This housing joins the elbow of a palletizing arm to its forearm. The elbow axis is Y and the forearm's roll axis is Z; they cross at the origin.

**Elbow side, face at y = 79.5.** The elbow's output flange has a 100 mm pilot, 7 mm long, and two 6 mm dowels standing 8 mm proud at x = ±56.4, z = -11.2. A split clamp pulls on a rim of 136 mm diameter and 4 mm thickness; its 3 mm lip reaches in to 130.4 mm behind that rim.

**Roll drive, entering at z = 175.** It is 110 mm across for 33 mm, then has a shoulder with twelve M4 screws on a 101 mm circle, gripping 9.5 mm, and, midway between two, a 4 mm pin 56° from +X toward +Y. Behind, it is 90 mm across, and 179 mm long in all.

**Cap, at z = -84.** Diameter 104 mm, centred at y = -5, four M3 screws on a 94 mm circle.

Torque is 380 Nm lasting and 840 Nm peak about Y, 87 and 204 Nm about Z. We need 300 a year.

Two crossing axes call for a barrel along Z with a short branch along Y. I blend the two with an 8 mm fillet and sand cast them in A356 round one core, which leaves 5 mm walls and an open way for cables from the elbow to the drive.

The branch ends at 166 mm diameter. Its end is milled down to the 136 mm rim, with a 129 mm groove 3.5 mm wide behind it for the clamp's lip. The 100 mm bore goes 17.5 mm deep, well past the pilot.

If the dowels carried all of the 840 Nm peak, each would take 840 / (2 x 0.0575) = 7.3 kN. Their holes are 6.1 mm, so the link slides over both pins.

At the drive's end the barrel is 132 mm across, which leaves 11 mm of metal round the 110 mm bore. The far end narrows to the cap's 104 mm and has threads 8 mm deep.

CAD program (build123d, mm):

```python
"""Elbow link."""

import math
from dataclasses import dataclass
from functools import cache
from build123d import *

ELBOW_SIDE = 10
J3_FACE = 97
J4_FACE = 175
GAP = 1  # between a housing and the joint ring that turns on it
HEAVY_SPLIT, LIGHT_SPLIT = 7.5, 6.5  # from a housing to the face of the next link, under the joint ring
LINK_BARREL = [(-5, -84, 52, 52, 0), (-3, -50, 64, 64, 0), (-1, 5, 71, 72, 0), (0, 90, 69, 69, 0), (0, J4_FACE, 66, 66, 0)]
LINK_BRANCH = [(5, 0, 56, 62, 90), (40, 0, 70, 75, 90), (68, 0, 81, 82, 90), (J3_FACE - HEAVY_SPLIT - ELBOW_SIDE, 0, 83, 83, 90)]
LIGHT_WALL = 5
PILOT_BORE = 10
STOCK, CORE_PRINT = 2.5, 35  # on machined faces of castings; how far a core stands out
SMALL_CAP = [(0, 0, 52, 52, 0), (0, 9, 46, 46, 0), (0, 15, 38, 38, 0), (0, 18, 28, 28, 0)]
PITCH = {2.5: 0.45, 3: 0.5, 4: 0.7, 5: 0.8, 6: 1, 8: 1.25, 10: 1.5, 12: 1.75}
HEAD_D = {2.5: 4.5, 3: 5.5, 4: 7, 5: 8.5, 6: 10, 8: 13, 10: 16, 12: 18}
LEAD_IN = 0.5


@dataclass(eq=False)
class Module:
    """One size of joint drive. Z runs from the housing's front face toward its cap. Bolt circles are (thread, radius, screw length)."""

    name: str
    gear: int  # strain wave size
    ratio: int
    rated: int  # N m at the joint
    peak: int
    split: float
    flange_r: float  # the rims that the clamp draws together
    neck_r: float  # behind those rims
    pilot_r: float  # flange in link
    clamp_bolt: int
    clamp_torque: float  # N m on those screws
    link_dowel: int
    inner_bolts: tuple  # flange and sensor to the inner race
    inner_sink: float
    outer_bolts: tuple  # outer race and carrier to the housing
    outer_count: int
    race_screws: tuple  # outer race to carrier: thread and length
    hub_bolts: tuple  # sensor to flexspline
    hub_dowels: tuple
    hub_ring_t: float
    spline_bolts: tuple
    cam_bolts: tuple  # wave generator to shaft
    race_z: float
    spoke: tuple  # of the torque sensor: width, root radius, length of its slit
    race: tuple  # bore radius, outer radius, width
    rollers: tuple  # pitch radius, half diagonal, depth behind the race's front
    spline: tuple  # circular spline's radius and width
    cup: tuple  # flexspline's radius, length and pilot radius
    carrier: tuple  # flange thickness, cup wall, front wall, radius of the motor can
    motor: tuple  # stator radius, air gap radius, stack, end winding
    watts: int
    bearings: tuple  # rotor's front and rear, and wire tube's: name, bore, outside, width
    brake: tuple  # radius, length, N m
    tube: tuple  # wire tube's diameter and bore, and the outside of the seal on it
    bore_r: float  # of the rotor shaft
    encoder_seat: float
    post_r: float  # circle of the standoffs
    lead: tuple  # radius at which the motor lead leaves, its diameter
    sockets: tuple  # radius of the sockets at the board's rim and of the one for the centre harness, angle of the outer one
    plug: tuple  # harness and motor plugs: depth, width, height
    harness: tuple  # its diameter in the wire tube; radius and angle of its clamp over the board
    grams: dict

    def __post_init__(self):
        self.lip = (self.split - GAP - 0.5) / 2
        self.flange_rim, self.link_rim = self.lip + 0.5, self.lip + 1
        self.rim_r = self.race[0] - 2
        self.hub_r = self.hub_bolts[1] + HEAD_D[self.hub_bolts[0]] / 2 + 1
        self.web_z = HUB_Z - self.hub_ring_t - self.hub_bolts[0] - 0.5
        self.nose_z = self.web_z - FLANGE_WEB
        self.gauge_r = self.hub_r + 3.5
        self.cup_z = self.race_z + 2
        self.carrier_z = self.race_z + self.race[2]
        self.ledge_z = self.carrier_z + self.carrier[0]
        self.ledge_r = self.spline[0] + self.carrier[1] + 0.5
        self.wall_z = self.cup_z + self.cup[1]
        self.spline_z = self.wall_z - self.spline[1]
        self.shaft_z = self.spline_z + self.cam_bolts[2] / 2
        self.motor_z = self.wall_z + self.carrier[2]
        self.stack_z = self.motor_z + 1 + self.motor[3]
        self.plate_z = self.stack_z + self.motor[2] + self.motor[3] + 3
        self.brake_z = self.plate_z + REAR_PLATE_T
        self.rear_bearing_z = self.brake_z - BEARING_W
        self.ring_z = self.brake_z + self.brake[1] + 1
        self.encoder_z = self.ring_z + RING_T + HEAD_T
        self.output_ring_z = self.encoder_z + ENCODER_PLATE_T + HEAD_T
        self.board_z = self.encoder_z + ENCODER_PLATE_T + BOARD_POST
        self.board_r = self.post_r + 4.5
        self.bridge_z = self.board_z + BOARD_T + HARNESS_POST
        self.harness_z = self.bridge_z + BRIDGE_T + CUSHION + self.harness[0] / 2


HUB_Z = 7
FLANGE_WEB = 8
REAR_PLATE_T = 5
BEARING_W = 7
RING_T = 7
HEAD_T = 3
ENCODER_PLATE_T = 4
BOARD_POST = 12
BOARD_T = 1.6
DOWEL_D = 4
DOWEL_OUT = 4.5
DOWEL_ROOM = 0.1  # in a casting that is lowered over dowels which stand in another piece
FLANGE_PLACES = [22.5 * (k + 0.5) for k in range(16)]
LINK_DOWELS, LINK_DOWEL_Z = (FLANGE_PLACES[0], FLANGE_PLACES[7]), -15.5  # not opposite, so a link goes on one way only
BRIDGE_T = 2
HEAVY_HARNESS_D = 10
LIGHT_HARNESS_D = 5
HARNESS_POST = 20
CUSHION = 2
LARGE = Module("Large", gear=50, ratio=160, rated=800, peak=1530, split=HEAVY_SPLIT, flange_r=88, neck_r=84, pilot_r=64, clamp_bolt=6, clamp_torque=6, link_dowel=8,
               inner_bolts=(8, 73.5, 25), inner_sink=8.5, outer_bolts=(6, 95, 45), outer_count=16, race_screws=(4, 30), hub_bolts=(12, 30, 30), hub_dowels=(6, 34, 20), hub_ring_t=3,
               spline_bolts=(8, 75, 35), cam_bolts=(5, 20, 16), race_z=15, spoke=(36, 5, 12), race=(66, 102, 25), rollers=(82, 5, 18), spline=(85, 22), cup=(63.5, 64, 20),
               carrier=(6, 3, 15, 70.5), motor=(63.5, 42, 32, 5), watts=2000, bearings=(("6810", 50, 65, 7), ("6809", 45, 58, 7), ("6704", 20, 27, 4)), brake=(46, 17, 8),
               tube=(25, 17, 52), bore_r=13.5, encoder_seat=32, post_r=51, lead=(50, 7), sockets=(48, 37.5, -36), plug=(12, 24, 20), harness=(HEAVY_HARNESS_D, 36.5, 120),
               grams=dict(spline=1350, cup=750, cam=1150, stator=2150, rotor=740, brake=520, disc=70, inner=1450, outer=2000))
MEDIUM = Module("Medium", gear=40, ratio=160, rated=380, peak=840, split=HEAVY_SPLIT, flange_r=68, neck_r=64.5, pilot_r=50, clamp_bolt=5, clamp_torque=3.4, link_dowel=6,
                inner_bolts=(6, 57.5, 20), inner_sink=8, outer_bolts=(5, 74, 40), outer_count=16, race_screws=(4, 25), hub_bolts=(10, 25, 25), hub_dowels=(5, 28, 16), hub_ring_t=3,
                spline_bolts=(6, 60, 30), cam_bolts=(4, 17.25, 12), race_z=13, spoke=(30, 4, 9), race=(52.5, 79, 21), rollers=(64, 4, 15), spline=(67.5, 16), cup=(51, 53, 16),
                carrier=(6, 2, 14, 55.5), motor=(47, 31, 32, 5), watts=1000, bearings=(("6808", 40, 52, 7), ("6807", 35, 47, 7), ("6704", 20, 27, 4)), brake=(38, 17, 4),
                tube=(25, 17, 47), bore_r=13.5, encoder_seat=32, post_r=51, lead=(42, 5), sockets=LARGE.sockets, plug=LARGE.plug, harness=(LIGHT_HARNESS_D, 25.5, 120),
                grams=dict(spline=680, cup=400, cam=660, stator=1020, rotor=355, brake=360, disc=45, inner=700, outer=970))
SMALL = Module("Small", gear=25, ratio=100, rated=87, peak=204, split=LIGHT_SPLIT, flange_r=45, neck_r=42, pilot_r=32.5, clamp_bolt=4, clamp_torque=1.7, link_dowel=4,
               inner_bolts=(4, 37, 20), inner_sink=4.5, outer_bolts=(4, 50.5, 30), outer_count=12, race_screws=(3, 20), hub_bolts=(6, 15, 20), hub_dowels=(3, 17, 12), hub_ring_t=2,
               spline_bolts=(4, 37.5, 20), cam_bolts=(3, 12.5, 10), race_z=12, spoke=(14, 3.5, 6), race=(33, 55, 16), rollers=(41, 3.5, 11), spline=(42.5, 10), cup=(31.75, 37, 10),
               carrier=(5, 2.5, 13, 41), motor=(34, 22, 24, 4), watts=400, bearings=(("6806", 30, 42, 7), ("6805", 25, 37, 7), ("6702", 15, 21, 4)), brake=(27, 14, 1.5),
               tube=(17, 12, 32), bore_r=9, encoder_seat=22, post_r=31, lead=(30, 3), sockets=(29.5, 30, -34), plug=(7, 14, 9), harness=(LIGHT_HARNESS_D, 15.5, 0),
               grams=dict(spline=170, cup=100, cam=175, stator=410, rotor=140, brake=150, disc=20, inner=275, outer=435))
FLIP = Rot(180, 0, 0)


def polar(r, angle):
    return r * math.cos(math.radians(angle)), r * math.sin(math.radians(angle))


def spaced(count, start=0):
    return [start + 360 * k / count for k in range(count)]


def facing(points, z, way=1):
    """Places on a face at height z whose own Z points out of that face: up for way 1, down for -1."""
    return [Pos(x, y, z) * (Rot() if way > 0 else FLIP) for x, y in points]


def bolt_circle(r, angles, z, way=1):
    return facing([polar(r, a) for a in angles], z, way)


def moved(frame, places):
    return [frame * place for place in places]


@dataclass
class Holes:
    """A pattern of like holes; each place is a mouth."""

    name: str
    places: list
    d: float
    depth: float
    through: bool = True
    thread: float = 0
    pitch: float = 0
    thread_depth: float = 0
    reamed: bool = False
    sink_d: float = 0
    sink: float = 0
    cone_d: float = 0

    @property
    def seats(self):
        return [place * Pos(0, 0, -self.sink) for place in self.places]


def tapped(name, places, m, depth, through=False, pitch=0, **more):
    pitch = pitch or PITCH[m]
    return Holes(name, places, round(m - pitch, 1), depth if through else depth + 2 * pitch, through, m, pitch, depth, **more)


def reamed(name, places, d, depth, through=False):
    return Holes(name, places, d, depth, through, reamed=True)


def cutters(*patterns):
    for holes in patterns:
        steps = [(d / 2, depth) for d, depth in ((holes.sink_d, holes.sink), (holes.thread, holes.thread_depth), (holes.d, holes.depth)) if depth]
        if holes.reamed and not holes.through:
            steps.append((holes.d / 2 - 0.1, holes.depth + 0.6))
        outline, top = [(0, 0.5)], 0.5
        if holes.cone_d:
            outline, top = [*outline, (holes.cone_d / 2 + 0.1, top), (holes.cone_d / 2 + 0.1, 0.1)], (holes.d - holes.cone_d) / 2
        for r, depth in steps:
            if -depth < top:
                outline += [(r, top), (r, -depth)]
                top = -depth
        cutter = Solid.revolve(half_section([*outline, (0, top)]), 360, Axis.Z)
        yield from (place * cutter for place in holes.places)


def drill(*patterns):
    if patterns:
        add(list(cutters(*patterns)), mode=Mode.SUBTRACT, clean=False)


def chamfered(profile):
    """The corners (r, z) of a turned profile; a third figure on a corner is its chamfer."""
    points = []
    for k, corner in enumerate(profile):
        if len(corner) == 2:
            points.append(corner)
            continue
        for other in (profile[k - 1], profile[(k + 1) % len(profile)]):
            share = corner[2] / math.dist(corner[:2], other[:2])
            points.append(tuple(c + (o - c) * share for c, o in zip(corner[:2], other[:2])))
    return points


def half_section(profile):
    return Face(Wire.make_polygon([(r, 0, z) for r, z in chamfered(profile)]))


def turn(profile, at=Location(), mode=Mode.ADD):
    revolve(at * half_section(profile), Axis.Z.located(at), mode=mode)


def ring(r0, r1, z0, z1):
    return [(r0, z0), (r1, z0), (r1, z1), (r0, z1)]


def row_plane(row):
    y, z, _, _, lean = row
    return Plane((0, y, z), x_dir=(1, 0, 0), z_dir=(0, math.sin(math.radians(lean)), math.cos(math.radians(lean))))


def even(rows):
    """Rows at even steps, on curves that pass through the given ones and never overshoot them."""
    steps = [math.dist(a[:3], b[:3]) for a, b in zip(rows, rows[1:])]
    rates = [[(v - u) / h for u, v in zip(a, b)] for a, b, h in zip(rows, rows[1:], steps)]
    slopes = [rates[0], *([2 * p * q / (p + q) if p * q > 0 else 0 for p, q in zip(a, b)] for a, b in zip(rates, rates[1:])), rates[-1]]
    out, count = [], 2 * len(rows)
    for i in range(count - 1):
        s, k = i * sum(steps) / (count - 1), 0
        while s > steps[k]:
            s, k = s - steps[k], k + 1
        t, h = s / steps[k], steps[k]
        out.append([(1 + 2 * t) * (1 - t) ** 2 * a + t * (1 - t) ** 2 * h * p + t * t * (3 - 2 * t) * b + t * t * (t - 1) * h * q
                    for a, b, p, q in zip(rows[k], rows[k + 1], slopes[k], slopes[k + 1])])
    return [*out, rows[-1]]


def sections(rows, wall=0, seam=1):
    """The ovals of a skin, or with a wall those of the room inside it; seam is the side on which each oval starts."""
    faces = []
    for row in even(rows):
        turns = [math.radians(30 * k) for k in range(12)]
        points = [Vector(-seam * (row[3] - wall) * math.sin(t), seam * (row[2] - wall) * math.cos(t)) for t in turns]
        faces.append(row_plane(row) * Face(Wire([Edge.make_spline(points, periodic=True, parameters=list(range(13)))])))
    return faces


@dataclass
class Opening:
    """A machined end of a casting; its Z points into the casting."""

    name: str
    at: Location
    outer_r: float
    bores: list  # machined steps: radius, depth
    neck: tuple  # the cored way behind them: radius, depth
    holes: list
    rebate: tuple = ()  # machined outside: radius, depth
    side_holes: Holes = None
    groove: tuple = ()  # at the rebate's floor: radius, width


def end_of(rows, last):
    return row_plane(rows[-1]).location * FLIP if last else row_plane(rows[0]).location


def module_seat(m, at, outer_r):
    size, r, length = m.outer_bolts
    grip = length - (m.ledge_z - m.race_z - LEAD_IN)
    threads = tapped("module screws", moved(at, bolt_circle(r, spaced(m.outer_count, 180 / m.outer_count), m.ledge_z, -1)), size, grip + 1.5 * PITCH[size])
    depth = m.ledge_z + round(threads.depth)
    dowel = reamed("module dowel", moved(at, bolt_circle(r, [0], m.ledge_z, -1)), DOWEL_D + DOWEL_ROOM, DOWEL_OUT + 1)
    return Opening("module seat", at, outer_r, [(m.race[1], m.ledge_z), (m.ledge_r, depth + 4)], (m.ledge_r - STOCK, depth), [threads, dowel])


def flange_socket(m, at, outer_r, bored=PILOT_BORE):
    """Takes the pilot and dowels of a module's output flange, and has a rim for the clamp that draws the two together."""
    groove = (m.neck_r, m.lip + 0.5)
    depth = m.link_rim + groove[1]
    dowels = reamed("dowels", moved(at, bolt_circle(m.inner_bolts[1], [-a for a in LINK_DOWELS], 0, -1)), m.link_dowel + DOWEL_ROOM, 1 - LINK_DOWEL_Z - m.split)
    return Opening("flange socket", at, outer_r, [(m.pilot_r, depth + bored)], (m.pilot_r - 3, depth + bored - 4), [dowels], (m.flange_r, depth), groove=groove)


def cap_rim(at, outer_r, screw_r, count):
    threads = tapped("cap screws", moved(at, bolt_circle(screw_r, spaced(count, 180 / count), 0, -1)), 3, 8)
    return Opening("cap rim", at, outer_r, [], (screw_r - 5, 9), [threads])


def clocked(at, angle):
    return at * Rot(0, 0, angle)


LINK_SEAT = module_seat(SMALL, clocked(end_of(LINK_BARREL, True), -90 - SMALL.sockets[2]), LINK_BARREL[-1][2])
LINK_RIM = cap_rim(end_of(LINK_BARREL, False), SMALL_CAP[0][2], SMALL_CAP[0][2] - 5, 4)
LINK_SOCKET = flange_socket(MEDIUM, end_of(LINK_BRANCH, True), LINK_BRANCH[-1][2])


@dataclass(eq=False)
class Casting:
    """A barrel and a branch that blend into each other. seams: the side of each loft that faces away from the blend."""

    barrel: list
    branch: list
    seams: tuple
    blend: float
    wall: float
    barrel_ends: list
    branch_end: Opening


LINK = Casting(LINK_BARREL, LINK_BRANCH, (-1, -1), 8, LIGHT_WALL, [LINK_SEAT, LINK_RIM], LINK_SOCKET)


@cache
def skin(casting):
    with BuildPart() as body:
        loft(sections(casting.barrel, seam=casting.seams[0]))
        loft(sections(casting.branch, seam=casting.seams[1]))
        barrel, branch = body.faces().filter_by(lambda face: not face.is_planar)
        fillet([edge for edge in barrel.edges() if any(edge.is_same(other) for other in branch.edges())], casting.blend)
    return body.part


def thicken_wall(opening):
    """Takes from the room what leaves a full flange at the opening, tapering into the wall."""
    r, depth = opening.neck
    wide = opening.outer_r + 30
    turn([(0, -5), (wide, -5), (wide, depth + 0.6 * (wide - r)), (r - 5, depth - 3), (0, depth - 3)], opening.at, Mode.SUBTRACT)


def core_way(opening):
    """The cored way through an opening, with stock on its bores and a print outside."""
    steps = [(r - STOCK, depth - STOCK) for r, depth in opening.bores[:1]] + [(opening.neck[0], opening.neck[1] + 3)]
    outline, top = [(0, -CORE_PRINT)], -CORE_PRINT
    for r, depth in steps:
        outline += [(r, top), (r, depth)]
        top = depth
    turn([*outline, (0, top)], opening.at)


@cache
def room(casting):
    with BuildPart() as branch:
        loft(sections(casting.branch, casting.wall, casting.seams[1]))
        thicken_wall(casting.branch_end)
        for end in casting.barrel_ends:
            kept_r = end.bores[0][0] + casting.wall if end.bores else end.outer_r + 20
            turn(ring(0, kept_r, -5, end.neck[1] + 5), end.at, Mode.SUBTRACT)
    with BuildPart() as core:
        loft(sections(casting.barrel, casting.wall, casting.seams[0]))
        for end in casting.barrel_ends:
            thicken_wall(end)
        add(branch.part)
        for end in (*casting.barrel_ends, casting.branch_end):
            core_way(end)
    return core.part


def undercut(socket):
    (r, depth), (neck_r, width) = socket.rebate, socket.groove
    return [(r, depth - width), (neck_r, depth - width), (neck_r, depth)]


def machine(*openings):
    """Bores and rebates first, then the holes. The skin's edge round each bore is broken on the mill by 0.4 mm, and drawn sharp"""
    cuts = []
    for opening in openings:
        if opening.bores:
            outline, top = [(0, -1), (opening.bores[0][0] + LEAD_IN + 1, -1)], LEAD_IN
            for r, depth in opening.bores:
                outline += [(r, top), (r, depth)]
                top = depth
            cuts.append((opening.at, [*outline, (0, top)]))
        if opening.rebate:
            cuts.append((opening.at, [(opening.outer_r + 6, -1), (opening.rebate[0], -1), *undercut(opening), (opening.outer_r + 6, opening.rebate[1])]))
    add([at * Solid.revolve(half_section(profile), 360, Axis.Z) for at, profile in cuts], mode=Mode.SUBTRACT, clean=False)
    drill(*(holes for opening in openings for holes in (*opening.holes, opening.side_holes) if holes))


def housing(casting, *bosses):
    with BuildPart() as piece:
        add(skin(casting))
        for boss, height in bosses:
            turn(ring(0, boss.outer_r, 0, height), boss.at)
        add(room(casting), mode=Mode.SUBTRACT)
        machine(*casting.barrel_ends, casting.branch_end, *(boss for boss, _ in bosses if boss is not casting.branch_end))
    return piece.part


result = housing(LINK)
```
